- Inner ring of a tapered roller wheel bearing. It stands still on the spindle and keeps 19 rollers in place, even with the outer ring off.
- Datum: its back face, against the spindle shoulder. Width 17.463 mm.
- Spindle: bore 41.275 mm, +0.013/0; fillet up to R3.5.
- Rollers: apex on the axis, 151 mm above the datum. Axes at 11.5°, taper half-angle 1.6°. Large ends 150.8 mm from the apex, spherical R140; small ends at 139 mm; corners R0.8.
- Circle inside the small ends: 48.1 mm seated, 48.8 mm with cage play. It can be opened to about 49.5 mm once, at assembly.
- Cage: 52 mm hole from 17.4 mm up; 64 mm inside at 1.5 mm.
- Worst roller: 12.1 kN on the raceway, 0.68 kN toward its large end.
- Grease, -40 to 120 °C.
- 200,000 a year.

The rollers' apex and taper fix the raceway at 11.5 − 1.6 = 9.9°. Rolling contact at 12.1 kN calls for 100Cr6, hardened through. The ring is forged, turned and ground.

A 57 mm rib takes the push at the large ends. Its face stands square to a ray at 10.4°, so the spherical ends touch it near the middle, about 0.8 mm from either edge. An R0.4 undercut in the corner lets the wheel finish both raceway and thrust face, and leaves the rib 2.35 mm thick at its root.

The retaining rib has a narrow window: over 48.8 mm to hold the loose rollers, under 49.5 mm to pass them at assembly. I take 49.3 mm. It stands 0.3 mm from the seated rollers, with a grinding relief at its foot.

The bore's R4.2 corner clears the spindle's fillet.

The part in FreeCAD (millimetres):

```python
"""Cone. Inner ring, standing on its back face: thrust rib, raceway, retaining rib."""

from math import cos, radians, sin, sqrt, tan

import FreeCAD as App
import Part
from FreeCAD import Vector

INCH = 25.4
BORE = 13 / 8 * INCH + 0.006  # middle of +0.013/0
CONE_WIDTH = 11 / 16 * INCH
BORE_CORNER = 4.2  # clears the spindle's fillet of R3.5
APEX = 151  # above the cone's back face
CUP_ANGLE = 13.1  # half-angle
ROLLER_ANGLE = 1.6  # half-angle
AXIS_ANGLE = CUP_ANGLE - ROLLER_ANGLE
CONE_ANGLE = AXIS_ANGLE - ROLLER_ANGLE
ROLLER_LENGTH = 11.8
SMALL_END = 139  # from the apex
LARGE_END = SMALL_END + ROLLER_LENGTH
CHAMFER = 0.6  # at the upper mouth of the bore
SMALL_RIB_D = 49.3  # larger than the circle inside the rollers, which keeps them on the cone
SMALL_RIB_GAP = 0.3  # to the seated rollers
THRUST_RIB_D = 57
THRUST_ANGLE = CONE_ANGLE + 0.5  # the ray on which the rollers touch the thrust rib
RIB_CHAMFER = 0.3
RELIEF_R, RELIEF_DEPTH = 0.5, 0.3  # grinding relief at the foot of the small rib
RACEWAY_START = 3.2  # below it a rounded undercut in the corner frees both the raceway and the thrust face
UNDERCUT_D = 53.2  # where it ends and the thrust face starts
UNDERCUT_R, UNDERCUT_FLANK = 0.4, 20  # its radius, and the angle at which each flank leaves its face


def ray(angle, distance):
    """(r, z) at a distance from the apex, down the cone of this half-angle."""
    return distance * sin(radians(angle)), APEX - distance * cos(radians(angle))


def radius_at(angle, z):
    """Radius of the cone of this half-angle at height z."""
    return (APEX - z) * tan(radians(angle))


def square_to(angle, distance, diameter):
    """(r, z) at this diameter on the face that stands square to a ray, at a distance from the apex."""
    r, z = ray(angle, distance)
    return diameter / 2, z + (diameter / 2 - r) * tan(radians(angle))


def crossing(a, a_angle, b, b_angle):
    """(r, z) where two lines cross, each given by a point and the angle by which it rises outward."""
    a_slope, b_slope = tan(radians(a_angle)), tan(radians(b_angle))
    r = (b[1] - a[1] + a[0] * a_slope - b[0] * b_slope) / (a_slope - b_slope)
    return r, a[1] + (r - a[0]) * a_slope


def vector(point):
    """The point (r, z) in the XZ plane."""
    return Vector(point[0], 0, point[1])


def direction(start, end):
    """Unit vector from one (r, z) to another."""
    return (vector(end) - vector(start)).normalize()


def chamfer(before, corner, after, size):
    """Both ends of the chamfer at a corner of the section."""
    return [vector(corner) + direction(corner, end) * size for end in (before, after)]


def fillet(before, corner, after, radius):
    """Start, middle and end of the arc that rounds a corner of the section."""
    u, v = direction(corner, before), direction(corner, after)
    half = u.getAngle(v) / 2
    setback = radius / tan(half)
    middle = (u + v).normalize() * (radius / sin(half) - radius)
    return [vector(corner) + offset for offset in (u * setback, middle, v * setback)]


THRUST_TIP = square_to(THRUST_ANGLE, LARGE_END, THRUST_RIB_D)
SMALL_TIP = square_to(AXIS_ANGLE, SMALL_END - SMALL_RIB_GAP, SMALL_RIB_D)
RACEWAY = [(radius_at(CONE_ANGLE, z), z) for z in (RACEWAY_START, SMALL_TIP[1] - RELIEF_R)]
RELIEF = RACEWAY[1][0] + RELIEF_R - RELIEF_DEPTH, RACEWAY[1][1]
THRUST_FOOT = square_to(THRUST_ANGLE, LARGE_END, UNDERCUT_D)
UNDERCUT = crossing(RACEWAY[0], CONE_ANGLE + 90 - UNDERCUT_FLANK, THRUST_FOOT, THRUST_ANGLE + UNDERCUT_FLANK)

back_in, back_out = (BORE / 2, 0), (THRUST_RIB_D / 2, 0)
front_in, front_out = (BORE / 2, CONE_WIDTH), (SMALL_RIB_D / 2, CONE_WIDTH)
small_foot = (RELIEF[0], SMALL_TIP[1])

bore_arc = fillet(front_in, back_in, back_out, BORE_CORNER)
undercut_arc = fillet(THRUST_FOOT, UNDERCUT, RACEWAY[0], UNDERCUT_R)

# the relief starts where its circle meets the raceway
inset = RELIEF_R - RELIEF_DEPTH
run = inset * sin(radians(CONE_ANGLE)) + sqrt(RELIEF_R**2 - (inset * cos(radians(CONE_ANGLE)))**2)
relief_arc = [
    vector(RACEWAY[1]) + direction(RACEWAY[1], RACEWAY[0]) * run,
    vector((RELIEF[0] - RELIEF_R, RELIEF[1])),
    vector(small_foot),
]

thrust_rib = Part.makePolygon([
    bore_arc[2],
    *chamfer(back_in, back_out, THRUST_TIP, RIB_CHAMFER),
    *chamfer(back_out, THRUST_TIP, THRUST_FOOT, RIB_CHAMFER),
    vector(THRUST_FOOT),
    undercut_arc[0],
])
raceway = Part.makePolygon([undercut_arc[2], vector(RACEWAY[0]), relief_arc[0]])
small_rib = Part.makePolygon([
    relief_arc[2],
    vector(SMALL_TIP),
    *chamfer(SMALL_TIP, front_out, front_in, RIB_CHAMFER),
    *chamfer(front_out, front_in, back_in, CHAMFER),
    bore_arc[0],
])
section = Part.Face(Part.Wire(
    thrust_rib.Edges + [Part.Arc(*undercut_arc).toShape()]
    + raceway.Edges + [Part.Arc(*relief_arc).toShape()]
    + small_rib.Edges + [Part.Arc(*bore_arc).toShape()]
))
cone = section.revolve(Vector(0, 0, 0), Vector(0, 0, 1), 360)

result = cone
Part.show(result)
```
